A boom swings all round on top of a washing robot and keeps the water hose off its tracks. We need the post it turns on, which must also bring the water down into the machine. Fifty a year.

Datum: the underside of a stack of two plates, 7.8 mm thick together, with a 23.3 mm hole and four 5.5 mm holes at ±16, ±16 mm round it. The post is fitted from below.

The boom brings two flanged plastic bushes of 20 mm bore. Their outer faces lie 39.3 and 84.3 mm above the datum, and a standard 20 × 1.2 mm circlip keeps the boom down. A stainless valve with a male G1/4 thread screws in from below, and a swivel elbow with a male G1/8 thread from above.

Water pressure is up to 10 bar. Someone may lean on the boom with 150 N, 697 mm from the axis.

Water and bending go through the same piece, so it is a hollow shaft of stainless 304, turned from bar and blackened. Stainless suits the water and the valve.

The moment is 150 × 0.697 = 105 N·m. On the 20 mm journal with a 7 mm bore that gives 105,000 / 774 = 135 MPa, below the roughly 205 MPa at which 304 yields. The journal's root is rounded by 0.5 mm. Below it the post is 23 mm thick and fills the plates' hole.

A flange of 58 × 8 mm bears on the plates from below, with four M5 threads. Tipping over its edge, the far two screws share 105 / 0.045 = 2.3 kN.

The G1/4 thread is 14 mm deep, more than the flange, so a 24 mm boss adds 5 mm below. The G1/8 thread at the top is 11 mm deep. The circlip's groove starts 84.5 mm up and is 1.3 mm wide, which leaves the boom 0.3 mm of play: 0.2 mm under the circlip and 0.1 mm of the circlip in its groove.

The model, in CadQuery:

```python
"""Post."""

import cadquery as cq

HEAVY = 3.04
PLATE = 4.76
LEAD = 0.5  # lead-in chamfer of bores and shaft ends
BUSH, BUSH_FLANGE = (20, 23, 16.5), (30, 1.5)  # plastic plain bush, of the boom's pivot
SHAFT_PLAY = 0.02
CLIP_SLOT = 1.3
CLIP_GROOVE = {15: 14.3, 20: 19}
BRIDGE_Z = 222
POST_D, POST_BOLT, POST_FLANGE, POST_BOSS, POST_BORE = 23, 16, (58, 8), (24, 5), 7
G14, G18 = (13.157, 1.337), (9.728, 0.907)  # pipe threads: major diameter, pitch
BOOM_H = 33
BOOM_Z = 256
BOOM_FLANGE_H = 8
POST_THREADS = (14, 11)
POST_FILLET = 0.5
BOOM_PLAY = 0.2
BOOM_HUB_LOW, BOOM_HUB_TOP = -1, BOOM_H + BOOM_FLANGE_H
POST_TOP = BOOM_Z + BOOM_HUB_TOP + 5

POST_SEAT = BRIDGE_Z - HEAVY - PLATE  # the post's origin, on the face of its flange
POST_LOW = -POST_FLANGE[1] - POST_BOSS[1]
POST_SHOULDER, POST_CLIP = (BOOM_Z + z - POST_SEAT for z in (BOOM_HUB_LOW - BUSH_FLANGE[1], BOOM_HUB_TOP + BUSH_FLANGE[1] + BOOM_PLAY))


def make_post():
    """Hollow: the water comes down through it, so it is of the same stainless as valve and swivel.
    150 N on the boom's tip bends its seat to 135 MPa, and presses the bushes with 11 MPa."""
    boss, flange, shaft = POST_BOSS[0] / 2, POST_FLANGE[0] / 2, (BUSH[0] - SHAFT_PLAY) / 2
    top = POST_TOP - POST_SEAT
    groove = (
        cq.Workplane("XY", origin=(0, 0, POST_CLIP))
        .circle(POST_D / 2)
        .circle(CLIP_GROOVE[BUSH[0]] / 2)
        .extrude(CLIP_SLOT)
    )
    return (
        cq.Workplane("XZ")
        .moveTo(POST_BORE / 2, POST_LOW)
        .lineTo(boss - LEAD, POST_LOW)
        .lineTo(boss, POST_LOW + LEAD)
        .lineTo(boss, -POST_FLANGE[1])
        .lineTo(flange, -POST_FLANGE[1])
        .lineTo(flange, 0)
        .lineTo(POST_D / 2, 0)
        .lineTo(POST_D / 2, POST_SHOULDER)
        .lineTo(shaft + POST_FILLET, POST_SHOULDER)
        .tangentArcPoint((-POST_FILLET, POST_FILLET))
        .lineTo(shaft, top - LEAD)
        .lineTo(shaft - LEAD, top)
        .lineTo(POST_BORE / 2, top)
        .close()
        .revolve(360, (0, 0, 0), (0, 1, 0))
        .cut(groove)
        .faces("<Z").workplane().hole(G14[0], POST_THREADS[0])  # G1/4
        .faces(">Z").workplane().hole(G18[0], POST_THREADS[1])  # G1/8
        .copyWorkplane(cq.Workplane("XY"))
        .rect(2 * POST_BOLT, 2 * POST_BOLT, forConstruction=True)
        .vertices()
        .hole(5, POST_FLANGE[1])
    )


result = make_post()
```
